This lower half holds pipe in a welder of at most 130 kg, out in mud; 1,200 a year. From the pipe's axis, in the split plane, its neighbours are 315 mm pipe up to 0.6% oversize, or an insert with an 11.8 × 2.5 mm tongue, screwed to an M10 bush at the bottom; two rods 230 mm out and 8 up, in 50 mm necks or bushes 45.5 long, some with 54.6 × 4 collars; M8 tie rods on a 57 mm square round each; swing bolts with 16.4 mm eyes on 12 mm pins, 230 out and 71.5 up; an upper half resting on the split and 241 out, 96 up, with 16.7 mm lugs down to 66; and M20 bushes behind link bars 281 out, 8 up. Bolts pull up to 19 kN each, and a stall puts 14 kN on each bar.

Low weight and 1,200 pieces a year point to a gravity die casting in A356, heat-treated to T6, machined where neighbours touch it, and painted.

The ring is 40 mm wide. Pockets in both faces leave a 16 mm web between rims and ribs, with the metal at the edges, where bending is highest. The middle rib is 14 mm wide, to surround the M10 bush.

The ears are 46 mm wide. A 17.5 mm slot lets each bolt swing outward and leaves 28.5 mm of ear on the pin: 19,000/(12·28.5) = 56 N/mm². The slot also opens inward for the upper half's lugs, so both halves share the thrust along the pipe.

The rod seats are 50 H7, with a 55 × 4 mm recess that takes a collar flush. Bosses of 31 mm hold the M20 steel bushes, which spread the link bolts' load in the aluminium. The pipe seat flares to 319.7 mm at the split, so an oversize pipe of 316.9 mm enters. It first rests on the flare's 10° flats, about 5 mm off the bottom of the seat, and the bolts press it home.

CAD program (CadQuery, mm):

```python
"""Lower clamp. Clamps 2 to 4: the same casting, with both bosses tapped M20 x 1.5 for their bushes."""

import cadquery as cq
from math import asin, cos, degrees, radians, sin, tan

ROD_U = 230
ROD_V = 8
SIDES = (-1, 1)  # front, rear
EDGE, CHAMFER = 0.5, 1  # broken edges, chamfered ends
DRILL_POINT = 0.3  # of the drill's diameter
PITCH = {6: 1, 8: 1.25, 10: 1.5, 12: 1.75, 14: 2, 16: 2}  # ISO 261
CLEAR = {6: 6.6, 8: 9, 10: 11, 12: 13}
BORE_D = 315  # ISO 4427 pipe
SERRATION_W, SERRATION_DEPTH, SERRATION_AT = 3, 1, (8.5, 12.5, 16.5)  # grooves on each side of the bore: only the ribs between and beside them meet the pipe
SERRATIONS = sorted(side * z for side in SIDES for z in SERRATION_AT)
MOUTH_W = 1.015
MOUTH_ANGLE = 10
EAR_W, RING_W = 46, 40
WEB_T = 16
SEAM_H, SEAM_W, SEAM_ARC = 0.5, 3, 55  # what fettling leaves of the die's parting line, on the rim to each side of the crest
DRAFT, POCKET_DRAFT, CAST_EDGE, SLOPE_ANGLE = 1.5, 3, 1.5, 45
STOCK = 2  # cast on where a cutter follows
CROWN_R, CROWN_AT = 205, (15, 7)
CREST_V, CREST_HALF, CREST_T, CREST_R, CREST_BLEND = 216, 39, 8, 3, 4  # the raised flat on each half, where it is gated
GATE_V = CREST_V + STOCK
RIM_IN = 6.5
LOWER_RIM = 5.5
RIB = 5
MIDDLE_RIB = 14
POCKET_R = 4
FLOOR_R = 2
LOWER_RIBS = (30, 60)
FLANK_ANGLE, FLANK_R = 48, 14
LOWER_EAR_U, LOWER_EAR_TOP, LOWER_EAR_BEVEL, LOWER_EAR_FOOT, LOWER_EAR_FROM = 273, 91, (14, 18), -36, 185
SEAT_U, THROAT_U = 182, 194  # the lower ear's inner face, at the split and at its top
HEEL_U, HEEL_L, HEEL_W, HEEL_V = 241, 14, 38, 96  # an empty clamp's ears meet on heels outside the bolts, which keep the rings from curling
LUG_FLOOR = 64
SLOT_W, SLOT_FROM, SLOT_FLOOR, LEDGE_U, LEDGE_V, LEDGE_R = 17.5, 218, 44.5, 266, 37.5, 3
BOSS_D = 31
BOSS_U = 281
BOSS_BUSH_D = 20
SEAT_D = 50
RECESS_D = 55
RECESS_DEPTH = 4
TIE_D, TIE_SQUARE = 8, 57
TIE_POCKET_D = 19
TIE_POCKET_DEPTH = 11
GROOVE_W = 12
GROOVE_DEPTH = 2.7
NEST_BUSH_D = 10
NEST_TAP = (178, 184)
PIVOT_V = 71.5
PIN_D = 12  # through ears and eye, where it bears the bolt's 19 kN
ROD_SEATS = [(side * ROD_U, ROD_V) for side in SIDES]


def turned(*points):
    """A turned shape, from the radius and height of its corners."""
    return cq.Workplane("XZ").polyline(points).close().revolve(360, (0, 0, 0), (0, 1, 0))


def peg(d, start, end):
    return turned((0, start), (d / 2, start), (d / 2, end), (0, end))


def tapped(d, depth, drilled):
    """A blind tapped hole from z = 0 up, with its drill's point."""
    core = round(d - PITCH[d], 1)
    return turned((0, 0), (d / 2, 0), (d / 2, depth), (core / 2, depth), (core / 2, drilled), (0, drilled + DRILL_POINT * core))


def on_both_sides(piece):
    """A turned piece, laid outward along the bosses' axis at the front and the rear."""
    return piece.rotate((0, 0, 0), (0, 1, 0), 90).translate((0, ROD_V, 0)).mirror("YZ", (0, 0, 0), union=True)


def rounded(face, r, *places):
    """A face with the corners rounded that lie nearest to these places."""
    corners = [min(face.Vertices(), key=lambda v: (v.Center() - cq.Vector(*place)).Length) for place in places]
    return face.fillet2D(r, corners)


def drawn_in(inset, before, at, after):
    """A corner of a counterclockwise outline, once both its lines have moved inward so far."""
    n, m = [cq.Vector(a[1] - b[1], b[0] - a[0]).normalized() for a, b in ((before, at), (at, after))]
    move = (n + m) * (inset / (1 + n.dot(m)))
    return at[0] + move.x, at[1] + move.y


def crown(angle, inset=0):
    """A place on the rim of a lower half, so many degrees round from the crest."""
    r, a = CROWN_R - inset, radians(angle)
    return CROWN_AT[0] + r * sin(a), -CROWN_AT[1] - r * cos(a)


def lower_outline(inset):
    """The rear half of the outline, drawn in so far by the draft."""
    r, side, half, gate = CROWN_R - inset, LOWER_EAR_U - inset, CREST_HALF - inset, inset - GATE_V
    flank = crown(FLANK_ANGLE, inset)
    elbow = (side, flank[1] + (side - flank[0]) * tan(radians(FLANK_ANGLE)))
    ear = [
        (LOWER_EAR_U, 0),
        (LOWER_EAR_U, LOWER_EAR_TOP - LOWER_EAR_BEVEL[1]),
        (LOWER_EAR_U - LOWER_EAR_BEVEL[0], LOWER_EAR_TOP),
        (THROAT_U, LOWER_EAR_TOP),
        (SEAT_U, STOCK),
        (0, STOCK),
    ]
    *tips, seat = [drawn_in(inset, *ear[i : i + 3]) for i in range(4)]
    step_angle = degrees(asin((half - CROWN_AT[0]) / r))
    step = crown(step_angle, inset)
    points = [flank, elbow, *tips, seat, (0, STOCK - inset), (0, gate), (half, gate), step]
    lines = cq.Wire.makePolygon([cq.Vector(*point) for point in points])
    rim = cq.Edge.makeCircle(r, cq.Vector(CROWN_AT[0], -CROWN_AT[1]), cq.Vector(0, 0, 1), 270 + step_angle, 270 + FLANK_ANGLE)
    outline = cq.Face.makeFromWires(cq.Wire.assembleEdges([*lines.Edges(), rim]))
    outline = rounded(outline, FLANK_R - inset, elbow)
    outline = rounded(outline, 6 - inset, *tips)
    outline = rounded(outline, CREST_R - inset, (half, gate))
    outline = rounded(outline, CREST_BLEND + inset, step)
    return outline.outerWire()


def pockets(rim, angle, beyond, ribs):
    """The hollows between rims and ribs, in both faces, crest down. They follow the rim for that angle, then run straight through the places beyond."""
    start, end = crown(0, rim), crown(angle, rim)
    border = (
        cq.Workplane()
        .moveTo(*start)
        .threePointArc(crown(angle / 2, rim), end)
        .polyline([*beyond, (MIDDLE_RIB / 2, beyond[-1][1]), (MIDDLE_RIB / 2, start[1])], includeCurrent=True)
        .close()
    )
    panels = cq.Sketch().face(border.val()).circle(BORE_D / 2 + RIM_IN, mode="s")
    for rib in ribs:
        panels = panels.rect(RIB, 3 * CREST_V, angle=rib, mode="s")
    smooth = cq.selectors.NearestToPointSelector((*start, 0)) + cq.selectors.NearestToPointSelector((*end, 0))
    panels = panels.vertices(-smooth).fillet(POCKET_R)
    return (
        cq.Workplane(origin=(0, 0, -RING_W / 2))
        .placeSketch(panels)
        .extrude((RING_W - WEB_T) / 2, taper=POCKET_DRAFT)
        .faces(">Z")
        .edges()
        .fillet(FLOOR_R)
        .mirror("YZ", (0, 0, 0), union=True)
        .mirror("XY", (0, 0, 0), union=True)
    )


def cast_slab(height):
    foot = lower_outline(0)
    head = lower_outline(EAR_W * tan(radians(DRAFT))).moved(cq.Location((0, 0, EAR_W)))
    return (
        cq.Workplane(obj=cq.Solid.makeLoft([foot, head], True))
        .mirror("YZ", (0, 0, 0), union=True)
        .intersect(cq.Workplane().box(4 * LOWER_EAR_U, 4 * LOWER_EAR_U, 2 * height))
        .faces(">Z")
        .edges()
        .fillet(CAST_EDGE)
    )


def seam():
    v = -CROWN_AT[1] - CROWN_R
    return (
        cq.Workplane("YZ", origin=(CROWN_AT[0], 0, 0))
        .polyline([(v - SEAM_H, 0), (v + SEAM_H, -SEAM_W), (v + SEAM_H, SEAM_W)])
        .close()
        .revolve(SEAM_ARC, (-CROWN_AT[1], 0, 0), (-CROWN_AT[1], 1, 0))
        .mirror("YZ", (0, 0, 0), union=True)
    )


def cast_half(ear, hollows):
    """Parted at z = 0. Ears and crest rise from the ring on slopes; ear is the outline of the slope's foot."""
    rise, under = (EAR_W - RING_W) / 2, 2 * CAST_EDGE
    crest = 2 * (CREST_HALF + rise + EDGE), 2 * (CREST_T + EDGE)
    raised = (
        cq.Workplane(origin=(0, 0, RING_W / 2))
        .polyline(ear)
        .close()
        .extrude(rise + EDGE, taper=SLOPE_ANGLE)
        .polyline(ear)
        .close()
        .extrude(-under)
        .mirror("YZ", (0, 0, 0), union=True)
        .moveTo(0, -CREST_V)
        .rect(*crest)
        .extrude(rise + EDGE, taper=SLOPE_ANGLE)
        .moveTo(0, -CREST_V)
        .rect(*crest)
        .extrude(-under)
        .intersect(cast_slab(EAR_W / 2))
    )
    return cast_slab(RING_W / 2).union(raised).mirror("XY", (0, 0, 0), union=True).union(seam()).cut(hollows)


def mouth(bore):
    """The flats that flare a half bore on the -y side toward the split."""
    half, depth = MOUTH_W * bore / 2, bore / 2 * sin(radians(MOUTH_ANGLE))
    inner = half - depth * tan(radians(MOUTH_ANGLE))
    return cq.Workplane().polyline([(half, 0), (-half, 0), (-inner, -depth), (inner, -depth)]).close().extrude(EAR_W, both=True)


def pipe_seat():
    """The serrated bore, with the groove for the largest insert and the M10 thread for the insert screw's bush."""
    seat = peg(BORE_D, -EAR_W, EAR_W).union(peg(BORE_D + 2 * GROOVE_DEPTH, -GROOVE_W / 2, GROOVE_W / 2))
    for z in SERRATIONS:
        seat = seat.union(peg(BORE_D + 2 * SERRATION_DEPTH, z - SERRATION_W / 2, z + SERRATION_W / 2))
    return (
        seat.rotate((0, 0, 0), (0, 0, 1), 90)
        .union(mouth(BORE_D))
        .union(tapped(NEST_BUSH_D, *NEST_TAP).rotate((0, 0, 0), (1, 0, 0), 90))
    )


def ledges():
    """The notches that are cast under the slots, so that the bolts swing past the level."""
    height = SLOT_FLOOR - LEDGE_V + LEDGE_R + EDGE
    return (
        cq.Workplane("YZ", origin=(LEDGE_U, LEDGE_V + height / 2, 0))
        .placeSketch(cq.Sketch().rect(height, SLOT_W - EDGE).vertices().fillet(LEDGE_R))
        .extrude(BOSS_U, taper=-DRAFT)
        .faces("<X")
        .edges()
        .fillet(FLOOR_R)
        .mirror("YZ", (0, 0, 0), union=True)
    )


def at_heel(edge):
    """Whether an edge lies where a heel stands on its ear."""
    center = edge.Center()
    return abs(abs(center.x) - HEEL_U) < HEEL_L / 2 + EDGE and abs(center.y - LOWER_EAR_TOP) < 1


def lower_casting():
    far, boss = 2 * LOWER_EAR_U, BOSS_D / 2
    knee = [(THROAT_U, LOWER_EAR_FOOT), (LOWER_EAR_FROM, LOWER_EAR_FOOT + THROAT_U - LOWER_EAR_FROM)]
    round_ear = [(u - CAST_EDGE, v - CAST_EDGE) for u, v in (*knee, (LOWER_EAR_FROM, -RIM_IN))]
    (u, v), last = crown(FLANK_ANGLE, LOWER_RIM), round_ear[0][1]
    hollows = pockets(LOWER_RIM, FLANK_ANGLE, [(u + (last - v) / tan(radians(FLANK_ANGLE)), last), *round_ear], LOWER_RIBS)
    bosses = on_both_sides(
        turned(
            (0, LOWER_EAR_U - 1),
            (boss + 3, LOWER_EAR_U - 1),
            (boss + EDGE, LOWER_EAR_U + CAST_EDGE),
            (boss, BOSS_U - CHAMFER),
            (boss - 2 * CHAMFER, BOSS_U + CHAMFER),
            (0, BOSS_U + STOCK),
        )
    )
    heels = (
        cq.Workplane()
        .pushPoints([(side * HEEL_U, LOWER_EAR_TOP) for side in SIDES])
        .rect(HEEL_L, 2 * (HEEL_V + STOCK - LOWER_EAR_TOP))
        .extrude(HEEL_W / 2, taper=DRAFT)
        .mirror("XY", (0, 0, 0), union=True)
    )
    return (
        cast_half([*reversed(knee), (far, LOWER_EAR_FOOT), (far, far), (LOWER_EAR_FROM, far)], hollows)
        .union(bosses)
        .union(heels)
        .edges()
        .filter(at_heel)
        .fillet(CAST_EDGE)
    )


def make_outer_lower_clamp():
    """Clamp 1. The tie rods' nuts are sunk in the +z face; the bosses stay blind."""
    faced = cq.Workplane(origin=(0, (HEEL_V - CREST_V) / 2, 0)).box(2 * BOSS_U, HEEL_V + CREST_V, 2 * EAR_W)
    throat = cq.Workplane(origin=(0, LOWER_EAR_TOP / 2, 0)).box(2 * SEAT_U, LOWER_EAR_TOP, 2 * EAR_W)
    slots = (
        cq.Workplane("XZ", origin=(0, SLOT_FLOOR, 0))
        .pushPoints([(side * BOSS_U, 0) for side in SIDES])
        .slot2D(2 * (BOSS_U - SLOT_FROM) + SLOT_W, SLOT_W)
        .extrude(-LOWER_EAR_TOP)
    )
    forks = cq.Workplane(origin=(0, LUG_FLOOR + HEEL_V / 2, 0)).box(2 * ROD_U, HEEL_V, SLOT_W)
    pins = cq.Workplane().pushPoints([(side * ROD_U, PIVOT_V) for side in SIDES]).circle(PIN_D / 2).extrude(EAR_W, both=True)
    seats = cq.Workplane().pushPoints(ROD_SEATS).circle(SEAT_D / 2).extrude(EAR_W, both=True)
    recesses = cq.Workplane(origin=(0, 0, RECESS_DEPTH - EAR_W / 2)).pushPoints(ROD_SEATS).circle(RECESS_D / 2).extrude(-EAR_W)
    ties = [(u + i * TIE_SQUARE / 2, v + j * TIE_SQUARE / 2) for u, v in ROD_SEATS for i in SIDES for j in SIDES]
    tie_holes = cq.Workplane().pushPoints(ties).circle(CLEAR[TIE_D] / 2).extrude(EAR_W, both=True)
    tie_pockets = cq.Workplane(origin=(0, 0, EAR_W / 2 - TIE_POCKET_DEPTH)).pushPoints(ties).circle(TIE_POCKET_D / 2).extrude(EAR_W)
    rims = (EAR_W / 2, RECESS_DEPTH - EAR_W / 2)
    return (
        lower_casting()
        .intersect(faced)  # bosses, crest and heels are faced
        .cut(throat)
        .cut(pipe_seat())
        .cut(slots)
        .cut(forks)  # the forks open inward for the lugs
        .cut(ledges())
        .cut(pins)
        .cut(seats)
        .cut(recesses)
        .cut(tie_holes)
        .cut(tie_pockets)
        .edges("%CIRCLE")
        .filter(lambda e: abs(e.radius() - SEAT_D / 2) < 0.001 and any(abs(e.Center().z - z) < 0.001 for z in rims))
        .chamfer(EDGE)
    )


result = make_outer_lower_clamp().cut(on_both_sides(peg(BOSS_BUSH_D, ROD_U, BOSS_U)))
```
